Two plates of a drone's frame lie 31.6 mm apart, face to face, and M4 bolts clamp them wherever a folding arm is held. This piece keeps the plates apart at each bolt, so that the clamp force doesn't crush the plastic arm between them. It is bonded into 8.1 mm holes through the arm.

Datum: upper face of the lower plate.
- A steel sleeve, 4.1 x 6 x 5 mm, is bonded into the lower end and must stand 1.8 mm out of it, into the plate. At the bolt that locks an arm, the sleeve runs in a 6.1 mm wide slot in this plate, and stands at the slot's round end when the arm is spread. Both plates are 2 mm phenolic laminate.
- Directly above the sleeve sits a 4 x 1 mm O-ring, which must grip the bolt so that a loosened one neither drops nor shakes out.

Thrust pulls at a bolt with up to 375 N; allow 1 kN of preload. We need 6,500 a year.

This is a compression strut with a seal in its foot, so I turn it from 7075-T6 bar: 8 mm outside, 31.6 mm long, with a 4.1 mm bore.

The lower end is counterbored to 6.05 mm, 3.2 mm deep. The 5 mm sleeve then stands out by 1.8 mm, with a thin glue gap. Above it a 5.6 mm gland, 1.4 mm long, takes the O-ring. Between gland and bolt there is 0.8 mm for a 1 mm cord, so the ring is squeezed by a fifth and holds the bolt. The sleeve closes the gland, which saves cutting a groove inside a 4 mm bore.

The smaller end face is the ring round the counterbore, 21.5 mm². At a locking bolt the plate's slot leaves only 13.9 mm² of it to bear. At 1 kN that sees 72 MPa, a small part of what 7075 bears, and well under the 200 MPa or more that phenolic laminate takes flatwise.

A 0.3 mm chamfer leads the top end into the arm. Bolts that need no O-ring use the same piece.

The model, in CadQuery:

```python
"""Arm bush. Reaches from plate to plate, so that a bolt's preload passes through no plastic."""

import cadquery as cq

ARM_D = 30
BUSH_D, BUSH_BORE, BUSH_LEAD_IN, BUSH_GLAND = 8, 4.1, 0.3, (5.6, 1.4)  # the gland takes an O-ring 4 x 1
GUIDE_SEAT = (6.05, 3.2)
SADDLE_T = 0.8
BAY_H = ARM_D + 2 * SADDLE_T

bush = (
    cq.Workplane("XY")
    .circle(BUSH_D / 2)
    .extrude(BAY_H)
    .faces(">Z")
    .edges()
    .chamfer(BUSH_LEAD_IN)
    .faces("<Z")
    .workplane()
    .hole(BUSH_BORE)
    .faces("<Z")
    .workplane()
    .hole(BUSH_GLAND[0], GUIDE_SEAT[1] + BUSH_GLAND[1])
    .faces("<Z")
    .workplane()
    .hole(GUIDE_SEAT[0], GUIDE_SEAT[1])
)

result = bush
```
